Pupils plug servos and sensors into a small robot controller; this is its upper shell. Datum: centre of the controller's underside; sizes in mm.
- Lower shell: 53 × 56, corners 5, rim at z = 10.8.
- Main board: top at z = 11.6. Four 2.2 × 9.5 tapping screws rise through it at (±19.5, ±21), heads seated at z = 6.5.
- Servo headers: 3 × 12 pins at 2.54 pitch, centred at x = ±19.2, y = 0, tips at z = 20.1, plus in the middle of each three. Plugs are 7.9 wide and reach z = 28.1, with a key standing out 1 at the outer end. A reversed plug must not go in.
- Other ports lie within x = ±14, y = −24.5 to −8.
- Radio board: 23 × 27.6, centred at y = 8.7, top at z = 24.2, with parts up to 3.5 high. It stands in a socket and must not work loose. Its lamp at (−6, 0.2) must be seen and its reset button at (6, 0.2) reached.
- Indoor use; 3,000 a year.

Only the radio board needs height, so the cover has a low deck at z = 18 and a 28 × 32 mm tower to z = 30. The low deck leaves 10 mm of every servo plug standing out for the fingers. It is moulded in ABS with 1.6 mm walls.

The two servo windows are 9.4 × 31.3 mm and set 0.5 mm outward from the headers. This offset makes room for the key on the outside only. A reversed plug puts its key about 0.75 mm over the window's inner edge and is stopped at the deck. By then the pins are 2.1 mm inside it. They keep it from sliding outward and slipping in, but may touch its contacts; as plus is in the middle, the supply is not reversed. A reversed plug set one pin too far outward is stopped too, 1.3 mm over the window's outer edge, but the pins are again 2.1 mm inside it. As minus is the outermost pin, plus and minus may then touch the wrong way round and damage the servo. The robot's instructions must therefore say that servos are plugged in only with the supply off. One 28 × 17.4 mm window serves all the other ports.

Between this window and each servo window only a web 1 mm wide, 1.6 mm thick and 8.2 mm long is left of the deck, and the reversed keys of three ports land on it. Alone, it would come to 40 MPa, where ABS yields, at about 17 N at its middle, and a pupil's thumb can press with 50 N. So a rib 0.9 mm wide stands under each web, down to z = 13. Together they are 5 mm deep and carry 50 N at about 14 MPa if the web's ends are held fast, and at 28 MPa if they only rest. The rib runs from the wall at y = −28 to y = 1, beside the tower's straight side; a rib as short as the web would leave the load to the thin corners of the deck. It ends 1.4 mm above the main board, whose designer is asked to keep parts under it to 1 mm high.

Four bosses reach down to the main board and clamp it as the screws are driven, with 4.4 mm of screw in each: 2.6 mm of full thread and the point. Two ribs in the tower end 0.4 mm above the radio board, so it cannot climb out of its socket. A 2.4 mm hole shows the lamp, and a 5 mm hole reaches the button.

CAD program (build123d, mm):

```python
"""Controller cover."""

import math
from build123d import *

DRAFT, FIT_DRAFT = 1, 0.6
THIN_WALL = 1.6
PLAY = 0.2
CONTROLLER = (53, 56)
CONTROLLER_CORNER = 5
CONTROLLER_SEAM = 10.8
CONTROLLER_DECK = 18
CONTROLLER_HIGH = 30
CONTROLLER_SCREWS = [(x, y) for x in (-19.5, 19.5) for y in (-21, 21)]
TOWER = (28, 32)
TOWER_Y = 9
PCB = 1.6
PITCH = 2.54
MAIN_Z = 10
PORT_X = 19.2
PORT_ROWS = 12
HEADER_HIGH = 2.5
PLUG_KEY = 1
STACK_HIGH = 8.5
RADIO_BOARD, RADIO_Y, LAMP_AT, RESET_AT = (23, 27.6), 8.7, (-6, 0.2), (6, 0.2)
RADIO_Z = MAIN_Z + PCB + STACK_HIGH + HEADER_HIGH


def lean(height, draft=DRAFT):
    return abs(height) * math.tan(math.radians(draft))


def oblong(wide, deep, corner, z, at=(0, 0)):
    with BuildSketch(Plane.XY.offset(z)) as outline:
        with Locations(at):
            RectangleRounded(wide, deep, corner) if corner else Rectangle(wide, deep)
    return outline.sketch


def pad(wide, deep, corner, z0, z1, at=(0, 0), draft=DRAFT, mode=Mode.ADD):
    """A block or pocket that has its size at z0 and narrows by the draft toward z1."""
    k = lean(z1 - z0, draft)
    ends = [oblong(wide, deep, corner, z0, at), oblong(wide - 2 * k, deep - 2 * k, corner and max(corner - k, 0.2), z1, at)]
    return loft(ends, ruled=True, mode=mode) if draft else extrude(ends[0], z1 - z0, dir=(0, 0, 1), mode=mode)


def pegs(d, z0, z1, places=((0, 0),), draft=DRAFT, mode=Mode.ADD):
    """Bosses or holes of diameter d at z0, which narrow by the draft toward z1."""
    far, high = d / 2 - lean(z1 - z0, draft), abs(z1 - z0)
    with Locations(*[(x, y, (z0 + z1) / 2) for x, y in places]):
        return Cone(*((d / 2, far) if z1 > z0 else (far, d / 2)), high, mode=mode) if draft else Cylinder(d / 2, high, mode=mode)


def holes(d, z0, z1, places=((0, 0),), draft=0):
    return pegs(d, z0, z1, places, draft, Mode.SUBTRACT)


def pocket(wide, deep, corner, z0, z1, at=(0, 0), draft=DRAFT):
    return pad(wide, deep, corner, z0, z1, at, draft, Mode.SUBTRACT)


ceiling, board = CONTROLLER_DECK - THIN_WALL, MAIN_Z + PCB
with BuildPart() as cover:
    pad(*CONTROLLER, CONTROLLER_CORNER, CONTROLLER_SEAM, CONTROLLER_DECK)
    pad(*TOWER, 4, CONTROLLER_DECK, CONTROLLER_HIGH, (0, TOWER_Y))
    chamfer(cover.edges().group_by(Axis.Z)[-1], 1)
    pocket(*(side - 2 * THIN_WALL for side in CONTROLLER), CONTROLLER_CORNER - THIN_WALL, CONTROLLER_SEAM, ceiling)
    pocket(*(side - 2 * THIN_WALL for side in TOWER), 4 - THIN_WALL, ceiling, CONTROLLER_HIGH - THIN_WALL, (0, TOWER_Y))
    # Windows for the digital ports, wider on the outside for the plugs' keys, and for the analogue, I2C, serial and camera ports
    for side in (-1, 1):
        pocket(3 * PITCH + 0.8 + PLUG_KEY, PORT_ROWS * PITCH + 0.8, 0.4, CONTROLLER_DECK, ceiling, (side * (PORT_X + PLUG_KEY / 2), 0), 0)
    pocket(TOWER[0], 17.4, 0.4, CONTROLLER_DECK, ceiling, (0, -16.1), 0)
    # A rib under the narrow web between two windows, on which the keys of reversed plugs land; it runs from the wall to the tower's straight side
    for side in (-1, 1):
        pad(0.9, 28, 0, ceiling, board + 1.4, (side * (TOWER[0] / 2 + 0.5), -13), FIT_DRAFT)
    pegs(5.2, ceiling, board, CONTROLLER_SCREWS)
    holes(1.8, board, ceiling + 0.3, CONTROLLER_SCREWS, FIT_DRAFT)
    # Two ribs keep the radio board in its socket; one hole shows its lamp, the other reaches its reset button
    for side in (-1, 1):
        pad(3.4, 1.2, 0, CONTROLLER_HIGH - 1, RADIO_Z + PCB + 2 * PLAY, (side * (RADIO_BOARD[0] / 2 + 0.4), RADIO_Y))
    for d, place in ((2.4, LAMP_AT), (5, RESET_AT)):
        holes(d, CONTROLLER_HIGH, CONTROLLER_HIGH - THIN_WALL, [place])

result = cover.part
```
